A laboratory coater is serviced from behind, through a panel that closes the whole back of its case and holds two electrical sockets. Places are (x,z) in mm: x right from the case's middle, facing its front, z up from the bench.

- Case: 510 mm wide, from z 28 to z 290. The panel covers the raw rear edges of its top and floor.
- Fixing points: M4 nuts in the case's flanges at x ±240, z 55, 160 and 265.
- Mains inlet, 230 V: body 27.4 wide x 47.4 high at (170,165), M3 screws 40 mm apart across it.
- Control socket, D-sub 25: body 41.3 x 10.7 at (112,140), M3 posts 47 mm apart across it. It goes in from outside.
- Plugs are pushed in and pulled out by hand.
- The panel must take a protective earth, and lift off with its sockets on it.
- 30 a year, for indoor use.

The panel has to close a back of 510 x 262 mm, carry the mains inlet and come off for service. It is a flat laser-cut sheet of 2 mm DC01, powder coated. Steel lets an earth stud be welded to its inner face, which a panel with 230 V on it needs. An M4 x 12 weld stud with a 9 mm flange stands at (-110,215). It goes on before coating and is masked from the powder, because six screws through coated faces would give the panel no sure earth.

It has no flanges of its own, because the case's walls already bring theirs. It covers the full width and height, so the edges of the top and floor end behind it. Six 4.5 mm holes take the M4 screws, and its corners are rounded to 1 mm.

The inlet's cut-out is 28 x 48 mm, 0.3 mm clear on each side, with two separate 3.4 mm screw holes. The D-sub is tighter. Its screw holes would stand only 0.85 mm from the 41.9 mm cut-out, a web that would burn or bend. One 3.4 mm slot therefore runs right across the cut-out and forms both holes.

The model, in build123d:

```python
"""Back panel. Carries the mains inlet and the rack's control socket; all its leads unplug, and reach with the panel stood on the bench 100 behind the case.

Drawn flat: x runs as in the brief, y is the height above the bench, the outer face lies on z = 0 and the inner face on z = 2
"""

from build123d import *

def corners(width, height, centre=(0, 0)):
    return [(centre[0] + i * width / 2, centre[1] + j * height / 2) for i, j in ((-1, -1), (1, -1), (1, 1), (-1, 1))]


CLEAR = {2.5: 2.9, 3: 3.4, 4: 4.5, 5: 5.5, 6: 6.6, 8: 9, 10: 11}
CASE_W = 510
CASE_FLOOR = 28
CASE_TOP = 290
SHEET = 2
BACK_SCREWS = [(x, z) for x in (-240, 240) for z in (55, 160, 265)]
MAINS_INLET, RACK_SOCKET = (170, 165), (112, 140)
PANEL_EARTH = (-110, 215)
INLET_CUT, INLET_PITCH, DSUB_CUT, DSUB_PITCH = (28, 48), 40, (41.9, 11.3), 47  # the D-sub 25 has a back of 41.3 x 10.7
SOCKET_SCREWS = [(x + side * pitch / 2, z) for (x, z), pitch in ((MAINS_INLET, INLET_PITCH), (RACK_SOCKET, DSUB_PITCH)) for side in (-1, 1)]
STANDING = (Align.CENTER, Align.CENTER, Align.MIN)


def outline(points, plane=Plane.XY):
    """A polygon on a plane; a third number rounds that corner."""
    plain = [p[:2] for p in points]
    clockwise = sum(a[0] * b[1] - a[1] * b[0] for a, b in zip(plain, plain[1:] + plain[:1])) < 0
    with BuildSketch(plane) as sketch:
        Polygon(*(plain[::-1] if clockwise else plain), align=None)
        for u, v, radius in (p for p in points if len(p) == 3 and p[2]):
            fillet(sketch.vertices().sort_by_distance((u, v, 0))[0], radius)
    return sketch.sketch


def rounded(points, radius):
    return [(*p, radius) for p in points]


def holes(d, points, z0, z1):
    with Locations(*[(x, y, z0) for x, y in points]):
        Cylinder(d / 2, z1 - z0, align=STANDING, mode=Mode.SUBTRACT)


def block(width, depth, z0, z1, at=(0, 0), radius=0, mode=Mode.ADD):
    extrude(outline(rounded(corners(width, depth, at), radius), Plane.XY.offset(z0)), z1 - z0, mode=mode)


with BuildPart() as panel:
    block(CASE_W, CASE_TOP - CASE_FLOOR, 0, SHEET, (0, (CASE_TOP + CASE_FLOOR) / 2), 1)
    holes(CLEAR[4], BACK_SCREWS, 0, SHEET)
    block(*INLET_CUT, 0, SHEET, MAINS_INLET, 1, Mode.SUBTRACT)
    block(*DSUB_CUT, 0, SHEET, RACK_SOCKET, 1, Mode.SUBTRACT)
    holes(CLEAR[3], SOCKET_SCREWS[:2], 0, SHEET)
    with BuildSketch(), Locations(RACK_SOCKET):
        SlotCenterToCenter(DSUB_PITCH, CLEAR[3])
    extrude(amount=SHEET, mode=Mode.SUBTRACT)
    with Locations((*PANEL_EARTH, SHEET)):  # earth stud M4 x 12 on its flange, welded on before coating and masked from the powder
        Cylinder(9 / 2, 1, align=STANDING)
        Cylinder(4 / 2, 13, align=STANDING)

result = panel.part
```
